In an outdoor meter socket, six current jaws each pass 20 A continuously to a wire lug; we need the conductor between jaw and lug, at no more than 4 A/mm² and 24,000 a year. Measured from the centre of the jaw's floor, where an M4 screw comes through from behind, the floor is 19 mm long with about 8.8 mm free between the leaves, and the lug (14 mm wide, 11.5 long, heel bevelled by 2.2) is centred 23 mm out along the floor's length, also on an M4 screw from behind. Two plastic ribs, 10 mm apart, support the lug's end 13 mm behind the floor, plastic cheeks at least 14.5 mm apart stand on both sides from 9 to 18 mm out, and the lug must not turn when its wire screw is tightened to about 4 N·m.

The conductor has to carry 20 A, step back 13 mm and keep the lug from turning. It is stamped from copper strip 14 mm wide, the lug's own width, so only the jaw's end is notched.

That end is a tongue 6.6 mm wide, which leaves about 1.1 mm to each leaf. It is tapped M4, so no nut has to be held inside the jaw. The 2.5 mm thickness gives 3.5 turns of thread, and beside the hole (6.6 - 4) x 2.5 = 6.5 mm² remains: 20/6.5 = 3.1 A/mm².

From 10 mm out the strap has its full width, so the cheeks can take the wire screw's torque. The step's outer face stands 17.25 mm out, exactly where the lug's back lies, and stops the lug from turning. The inside bend radius of 2 mm fits under the lug's 2.2 mm bevel. Holes are drilled and tapped after bending, then the strap is tinned.

The part in CadQuery (millimetres):

```python
"""Strap. Its tapped tongue clamps the jaw's floor; its tail steps back onto the two plastic ribs and carries the lug."""

import cadquery as cq

CLEAR_M4 = 4.5
JAW_W = 19
STRAP_T, STRAP_RISER, STRAP_DROP, STRAP_REACH = 2.5, 16, 13, 23
TONGUE_W = 6.6
SHOULDER = 10
LUG_LENGTH, LUG_WIDTH = 11.5, 14

end = STRAP_REACH + LUG_LENGTH / 2
back, front = STRAP_RISER - STRAP_T / 2, STRAP_RISER + STRAP_T / 2  # faces of the riser
bend = 0.8 * STRAP_T  # inner bend radius
corner = cq.selectors.NearestToPointSelector

strap = (
    cq.Workplane("XZ")
    .polyline([
        (-JAW_W / 2, 0),
        (-JAW_W / 2, STRAP_T),
        (front, STRAP_T),
        (front, STRAP_T - STRAP_DROP),
        (end, STRAP_T - STRAP_DROP),
        (end, -STRAP_DROP),
        (back, -STRAP_DROP),
        (back, 0),
    ])
    .close()
    .extrude(LUG_WIDTH / 2, both=True)
    .edges(corner((back, 0, 0)) + corner((front, 0, STRAP_T - STRAP_DROP)))
    .fillet(bend)
    .edges(corner((front, 0, STRAP_T)) + corner((back, 0, -STRAP_DROP)))
    .fillet(bend + STRAP_T)
)

shoulders = (
    cq.Workplane("XY")
    .rarray(1, LUG_WIDTH + TONGUE_W, 1, 2)
    .rect(2 * SHOULDER, LUG_WIDTH)
    .extrude(STRAP_T)
)

result = (
    strap.cut(shoulders)
    .copyWorkplane(cq.Workplane("XY", origin=(0, 0, STRAP_T)))
    .pushPoints([(0, 0)])
    .hole(4)
    .copyWorkplane(cq.Workplane("XY"))
    .pushPoints([(STRAP_REACH, 0)])
    .hole(CLEAR_M4)
)
```
